Design a plain bearing used in pairs at two joints: the boom's pivot and the upright kingpin of the suction head. In both, a ground steel pin of 34.95 mm turns in a steel boss reamed to 42 mm. The bosses are 112 and 120 mm long, and one bearing enters from each end. Grease comes out of the pin up to 22 mm from the middle of the shorter boss and 26 mm from that of the longer, so keep that length free.

Between each end of the boss and the steel plate beside it there are 4 mm, of which 1 mm must remain as play. The smaller boss end is 60 mm wide. With a full pane swung square to one side, the worst load across one bearing is 52 kN at the boom's pivot and 33 kN at the kingpin, plus 7 kN endways at the kingpin. Movement is slow, through 90° or 180°, in dust and rain. Quantity: 800 a year.

Slow swinging under high load, with grease and dirt, suits phosphor bronze at the kingpin; the boom's pivot needs a stronger alloy. I turn the bush from hollow bar, bore and seat in one chucking so that they run true.

The body is 30 mm long. With the flange, the pin has about 32 mm to bear on: 33,000 / (35 × 32) = 29 MPa at the kingpin, and 52,000 / (35 × 32) = 46 MPa at the boom's pivot. Bushes of wrought CuSn8 are commonly rated at 40 MPa moving and 120 MPa at rest. So in CuSn8 the boom's pair won't yield, but with a full pane at its side it is some 16% over when the boom moves from its lowest, and still over with the boom level: 48,000 / (35 × 32) = 43 MPa. A longer bush would cover the grease outlet. So the boom's pair must be turned, to the same drawing, from manganese bronze C86300, commonly rated at 55 MPa for slow, greased movement on a hardened pin, and the boom's pin must be surface hardened. For the kingpin's pair the bar must be hard-drawn CuSn8. The play at the boom's pivot must be measured at each service, as its bushes are the more heavily loaded. Two bushes leave 52 mm free in the shorter boss for grease.

The outside is 42.08 mm for a press fit in the 42 mm seat. Pressing closes the bore by about 0.06 mm, so I turn it to 35.12 and expect some 0.11 mm of clearance on the pin.

A 3 mm flange takes the end load and leaves the 1 mm of play. At 56 mm across it stays on the boss and carries 7 kN at about 5 MPa. A 0.8 mm chamfer leads the bush into its seat.

The part in CadQuery (millimetres):

```python
"""Flanged bush. The flange stands on z = 0."""

import cadquery as cq

BIG_PIN = 35
BIG_BUSH, BUSH_FLANGE = (42, 30), (56, 3)  # across, long
PRESS, BUSH_PLAY = 0.08, 0.12  # a bronze bush closes by about 0.06 when it is pressed in

inside, r, length, (flange, thick) = (BIG_PIN + BUSH_PLAY) / 2, (BIG_BUSH[0] + PRESS) / 2, BIG_BUSH[1], BUSH_FLANGE

# The half section of the turned piece, (r, z), with its chamfers
half_section = [
    (inside, -length + 0.5),
    (inside + 0.5, -length),
    (r - 0.8, -length),
    (r, -length + 0.8),
    (r, 0),
    (flange / 2, 0),
    (flange / 2, thick - 0.5),
    (flange / 2 - 0.5, thick),
    (inside + 0.8, thick),
    (inside, thick - 0.8),
]

result = cq.Workplane("XZ").polyline(half_section).close().revolve(360, (0, 0, 0), (0, 1, 0))
```
